- Carries a robot's 19 mm cable harness from the turret, round the outside of the lower arm, to the shoulder axis. It also stops that arm at both ends of its travel.
- Datum: the shoulder axis in the plane of the turret's boss; x inward to the turret, y back, z up.
- Boss: four M8 threads at y 88 and 176, z −194 and −168; two 10 mm dowels at y 88 and 176, z −181, standing out 12 mm. Cables leave it by a 47 × 23 mm slot at y 132, z −178.
- The lower arm turns about the axis. Its end plate lies at x −54 and has a 63 mm hole for the cables.
- Stop pads, 26 mm square: one at (−30, 67, −181) facing forward, one at (−30, 145, −131) facing up. Either takes 21 kN.
- A clamp holds the harness at y 105, z −141, by one M4 screw from the inner side.
- A gauge plate, 16 × 40 mm, by which the lower arm is zeroed, faces forward on two M4 screws at (−76, −77, ±6).
- The harness must be reachable. 200 a year.

This is a cable duct that also takes a 21 kN blow, so it is one A356 sand casting and not a sheet cover. It forms an open tray, 28 mm deep outside, from the boss up to the axis. The floor is 7 mm and the rim about 14, wide enough for the M5 threads of a separate lid. With the lid off, the harness lies open.

A foot reaches inward from the tray to the turret, with the cable slot cored through it. Both stop pads sit on this foot, close to the screws, so the blow doesn't bend the tray. The dowel holes are 10.05 mm, to take up the scatter of their pitch. The screws hold about 10 kN by friction, and one dowel may bear the rest: 11,000 N / 78.5 mm² = 140 MPa in shear.

At the axis a hollow 60 mm spigot enters the turning plate with 1.7 mm of air all round. Cables pass inside it and never touch the moving edge.

The part in CadQuery (millimetres):

```python
"""Cable arm. The axes run as in the brief, but the origin lies elsewhere: the brief's datum is at (-140, -150, 465)."""

import math
import cadquery as cq

DRAFT = math.tan(math.radians(1.2))
STOCK = 3  # on the machined faces of castings
PITCH = {3: 0.5, 4: 0.7, 5: 0.8, 6: 1, 8: 1.25, 10: 1.5, 12: 1.75, 16: 2, 20: 2.5}
CLEARANCE = {3: 3.4, 4: 4.5, 5: 5.5, 6: 6.6, 8: 9, 10: 11, 12: 13.5, 16: 18}
COUNTERBORE = {3: 6.5, 4: 8, 5: 10, 6: 11, 8: 15, 10: 18, 12: 20, 16: 26}
DRILL_POINT = 0.5 / math.tan(math.radians(70))
PLANES = {"X": "YZ", "Y": "XZ", "Z": "XY"}


class Screws:
    """Like screws along an axis: the heads bear at head, and the thread begins at face. sunk: the counterbore's depth."""

    def __init__(self, axis, head, face, spots, size, length, sunk=0):
        self.axis, self.head, self.face, self.spots = axis, head, face, spots
        self.size, self.length, self.sunk = size, length, sunk

    @property
    def out(self):
        return math.copysign(1, self.head - self.face)

    @property
    def depth(self):
        return math.ceil(self.length - abs(self.head - self.face) + 1.5 * PITCH[self.size])


class Dowels:
    """Pins ISO 2338 that clock a joint: they cross its face with half their length in either piece."""

    def __init__(self, axis, face, spots, d, length):
        self.axis, self.face, self.spots, self.d, self.length = axis, face, spots, d, length


def polar(radius, angle, centre=(0, 0)):
    return (centre[0] + radius * math.cos(math.radians(angle)), centre[1] + radius * math.sin(math.radians(angle)))


def grid(us, vs):
    return [(u, v) for u in us for v in vs]


def rounded_box(u0, u1, v0, v1, radius):
    u0, u1, v0, v1 = u0 + radius, u1 - radius, v0 + radius, v1 - radius
    return [(u0, v0, radius), (u1, v0, radius), (u1, v1, radius), (u0, v1, radius)]


def inset(circles, by):
    return [(u, v, r - by) for u, v, r in circles]


def belt(circles):
    """Each of these circles, listed anticlockwise, with the angles at which a belt round them meets and leaves it."""
    normals = [math.degrees(math.atan2(b[1] - a[1], b[0] - a[0]) - math.acos((a[2] - b[2]) / math.dist(a[:2], b[:2]))) for a, b in zip(circles, circles[1:] + circles[:1])]
    return [(circle, normals[k - 1], normals[k - 1] + (normals[k] - normals[k - 1]) % 360) for k, circle in enumerate(circles)]


def outline(circles, level):
    """The wire that such a belt makes, across X."""
    arcs = [[polar(c[2], angle, c) for angle in (start, (start + end) / 2, end)] for c, start, end in belt(circles)]
    path = cq.Workplane("YZ", origin=(level, 0, 0)).moveTo(*arcs[0][0])
    for arc, after in zip(arcs, arcs[1:]):
        path = path.threePointArc(arc[1], arc[2]).lineTo(*after[0])
    return path.threePointArc(arcs[-1][1], arcs[-1][2]).close().val()


def drafted(circles, parting, end):
    """A prism along X that narrows by the draft from the parting to the end."""
    sections = [outline(circles, parting), outline(inset(circles, abs(end - parting) * DRAFT), end)]
    return cq.Workplane(obj=cq.Solid.makeLoft(sections, True))


def cone(r0, r1, x0, x1, spot):
    return cq.Workplane(obj=cq.Solid.makeCone(r0, r1, x1 - x0, cq.Vector(x0, *spot), cq.Vector(1, 0, 0)))


def bore(axis, mouth, floor, d, spots, how="mill"):
    """Round cuts along an axis from their mouth to their floor. how: mill or drill."""
    side = -1 if axis == "Y" else 1  # the normal of XZ is -y
    depth = side * (floor - mouth)
    point = math.copysign(d * DRILL_POINT, depth) if how == "drill" else 0
    tool = (
        cq.Workplane("XZ")
        .polyline([(0, 0), (d / 2, 0), (d / 2, depth), (0, depth + point)])
        .close()
        .revolve(360, (0, 0, 0), (0, 1, 0))
        .val()
    )
    return (
        cq.Workplane(PLANES[axis])
        .workplane(offset=side * mouth)
        .pushPoints(spots)
        .eachpoint(lambda loc: tool.moved(loc), True)
    )


def tapped(s, proud=0):
    """Tapped holes, with their drilled run-out. proud: how far a face as cast may stand out."""
    pitch, mouth, floor = PITCH[s.size], s.face + s.out * proud, s.face - s.out * s.depth
    return [bore(s.axis, mouth, floor - s.out * 2 * pitch, s.size - pitch, s.spots, "drill"), bore(s.axis, mouth, floor, s.size, s.spots)]


def cleared(s):
    sunk = [bore(s.axis, s.head + s.out * s.sunk, s.head, COUNTERBORE[s.size], s.spots)] if s.sunk else []
    return sunk + [bore(s.axis, s.head, s.face - s.out * 0.5, CLEARANCE[s.size], s.spots, "drill")]


def reamed(pins, way, play=0):
    """The dowels' H7 holes in the piece on that side of the joint. play: it takes up the scatter of a pair's pitch."""
    floor, pilot = pins.face + way * (pins.length / 2 + 1), pins.d + play - 0.2
    return [bore(pins.axis, pins.face, floor + way * 0.5, pilot, pins.spots, "drill"), bore(pins.axis, pins.face, floor, pins.d + play, pins.spots)]


SHOULDER_OFFSET, SHOULDER_HEIGHT = 150, 465
J2_SPOT = (-SHOULDER_OFFSET, SHOULDER_HEIGHT)
CABLE_BOSS_X = -140
CABLE_TUNNEL = [(-30, 287, 13), (-6, 287, 13)]
CABLE_ARM_X = (-229, -201)
CABLE_ARM_SCREWS = Screws("X", -207, CABLE_BOSS_X, grid((-62, 26), (271, 297)), 8, 80, sunk=6)
CABLE_ARM_DOWELS = Dowels("X", CABLE_BOSS_X, grid((-62, 26), (284,)), 10, 24)
CABLE_ARM_PLAY = 0.05
CABLE_ARM = [(*J2_SPOT, 74), (-62, 280, 34), (28, 280, 34)]
CABLE_COVER_SCREWS = Screws("X", CABLE_ARM_X[0] - 5, CABLE_ARM_X[0], [*(polar(66, a, J2_SPOT) for a in (70, 140, 205)), (-150, 354), (-80, 262), (44, 260), (46, 299), (-24, 400)], 5, 16, sunk=12)
SPIGOT_D, BUFFER_Y = 60, -83
J2_BUFFER_SPOT = (-170, 284)
BUFFER_BUSH = 2.5
REAR_BUFFER_Y, REAR_BUFFER_Z = -5, 334
J2_BUFFER_SCREWS = [
    Screws("Y", BUFFER_Y - BUFFER_BUSH, BUFFER_Y, [J2_BUFFER_SPOT], 5, 12),
    Screws("Z", REAR_BUFFER_Z + BUFFER_BUSH, REAR_BUFFER_Z, [(J2_BUFFER_SPOT[0], REAR_BUFFER_Y)], 5, 12),
]
HARNESS_CLAMP_SCREW = Screws("X", CABLE_ARM_X[1], CABLE_ARM_X[1] - 7, [(-45, 324)], 4, 12)
SCRIBE_SPOT = (-216, J2_SPOT[1])
SCRIBE_Y = J2_SPOT[0] - 77
SCRIBE_SCREWS = Screws("Y", SCRIBE_Y - 2, SCRIBE_Y, [(SCRIBE_SPOT[0], SCRIBE_SPOT[1] + z) for z in (-6, 6)], 4, 10)

outer, inner = CABLE_ARM_X

pattern = (
    drafted(CABLE_ARM, outer - STOCK, inner)
    .faces(">X").edges().fillet(5)
    .union(drafted(rounded_box(BUFFER_Y - 0.8, 52, 257, 311, 10), inner - 6, CABLE_BOSS_X + STOCK))
    .union(drafted(rounded_box(REAR_BUFFER_Y - 19, REAR_BUFFER_Y + 19, 300, REAR_BUFFER_Z + 0.7, 4), inner - 6, J2_BUFFER_SPOT[0] + 16))
    .union(drafted(rounded_box(SCRIBE_Y - 0.2, SCRIBE_Y + 10, SCRIBE_SPOT[1] - 22, SCRIBE_SPOT[1] + 22, 2), outer - STOCK, inner - 6))
    .union(cone(SPIGOT_D / 2, SPIGOT_D / 2 - 0.4, inner - 2, inner + 13, J2_SPOT))
)

core = (
    drafted(inset(CABLE_ARM, 14), outer - STOCK, HARNESS_CLAMP_SCREW.face)
    .faces(">X").edges().fillet(4)
    .union(drafted(inset(CABLE_TUNNEL, -2), outer, CABLE_BOSS_X + 25))
    .union(cone(24, 22.5, outer, inner + 35, J2_SPOT))
)

# The slab between the two machined faces
machined = cq.Workplane("YZ", origin=(outer, 0, 0)).rect(1000, 1200).extrude(CABLE_BOSS_X - outer)

piece = pattern.cut(core).intersect(machined)

features = [
    *tapped(CABLE_COVER_SCREWS),
    *cleared(CABLE_ARM_SCREWS),
    *reamed(CABLE_ARM_DOWELS, -1, play=CABLE_ARM_PLAY),
    # In a drafted face, which stands up to 1 mm proud
    *(tool for s in (*J2_BUFFER_SCREWS, SCRIBE_SCREWS) for tool in tapped(s, proud=1)),
    *cleared(HARNESS_CLAMP_SCREW),
]
for tool in features:
    piece = piece.cut(tool)

result = piece
```
